Needed: 80 a year, two for each paper figure. One stands at each side inside the hollow legs and holds a motor deck at its height. Datum: the middle of the part's foot, on the table.

- The leg shell is thin card, open below. Inside, it is 42.7 mm from front to back, and its top's underside is at 43.2 mm.
- The part goes in from below, already joined to the deck, and is then fixed to the shell's side wall. Below the deck, only the open bottom gives access.
- The deck is 3 mm thick with its underside at 27 mm. A tab 16 mm wide, its corners chamfered by 0.5 mm, stands 1 mm out of its edge, centred front to back.
- Between the deck's edge and the shell's wall there is 1.15 mm.
- Loads: about 0.25 N down, and 3.6 N front to back when the motor is blocked.
- The deck's height must come out right without measuring.

With 1.15 mm of room, 1 mm greyboard fits and is flat, stiff and cheap. It is laser cut and needs no folding.

The outline sets the height. At 43.15 mm the plate reaches from the table to the shell's top, so pushing it up until it stops places the deck. Its 42.4 mm width leaves 0.15 mm at front and back. The two upper corners are cut off by 2 mm to lead it in.

The deck's tab lies in a slot 16.2 × 3.2 mm, with its lower edge at 27 mm. Past the tab's chamfer, the 3.6 N bears on 3 × 0.5 mm of the slot's end, at 2.4 MPa.

Wet glue on the face would smear and grab on the way up. So the plate goes in dry, and glue is run round the edge of a 34.4 × 19 mm window below the deck. The window leaves rims 4 mm wide.

The part in build123d (millimetres):

```python
"""Deck side. Pushed dry up to the leg box's top, then glued round its window. The origin is the middle of its foot, Y is up."""

from build123d import *

CARD = 0.3  # shells, about 230 g/m2
GREYBOARD = 1.0  # flat spacers and ribs
PLY = 3.0  # birch plywood, for all that takes a screw
GLUE = 0.05  # glue line where a tab or wrap is pressed down
FIT = 0.15  # play on each side where one piece slides into another
SLOT_PLAY = 0.2  # a slot or notch is this much larger than the tab in it
LAP = CARD + GLUE  # a tab lies this far under the face that it holds
SERVO_UP = 6.8
COLLAR_HEIGHT = 4
COLLAR_TOP = SERVO_UP + COLLAR_HEIGHT
SPLINE_HEIGHT = 3
SPLINE_TOP = COLLAR_TOP + SPLINE_HEIGHT
HUB_WEB = 1.2
HORN_TOP = SPLINE_TOP + HUB_WEB
BODY = 44  # legs and torso are square in plan
INSET = BODY - 2 * CARD - 2 * FIT  # what slides inside them
LEG_HEIGHT = 43.5
WAIST_GAP = 1.5
HIP_Z = LEG_HEIGHT + WAIST_GAP
DECK_Z = HIP_Z - HORN_TOP  # its top, where the waist servo's ears lie
DECK_TAB = 16
DECK_SIDE = (INSET - 2 * LAP, LEG_HEIGHT - LAP)  # from front to back of the leg box, and from the table to its top
DECK_SIDE_RIM, DECK_SIDE_CORNER = 4, 2

width, height = DECK_SIDE
with BuildPart() as side:
    with BuildSketch() as outline:
        Rectangle(width, height, align=(Align.CENTER, Align.MIN))
        chamfer(outline.vertices().group_by(Axis.Y)[-1], DECK_SIDE_CORNER)
        with Locations((0, DECK_Z - PLY)):
            Rectangle(DECK_TAB + SLOT_PLAY, PLY + SLOT_PLAY, align=(Align.CENTER, Align.MIN), mode=Mode.SUBTRACT)
        with Locations((0, (DECK_Z - PLY) / 2)):
            RectangleRounded(width - 2 * DECK_SIDE_RIM, DECK_Z - PLY - 2 * DECK_SIDE_RIM, DECK_SIDE_CORNER, mode=Mode.SUBTRACT)
    extrude(amount=GREYBOARD)

result = side.part
```
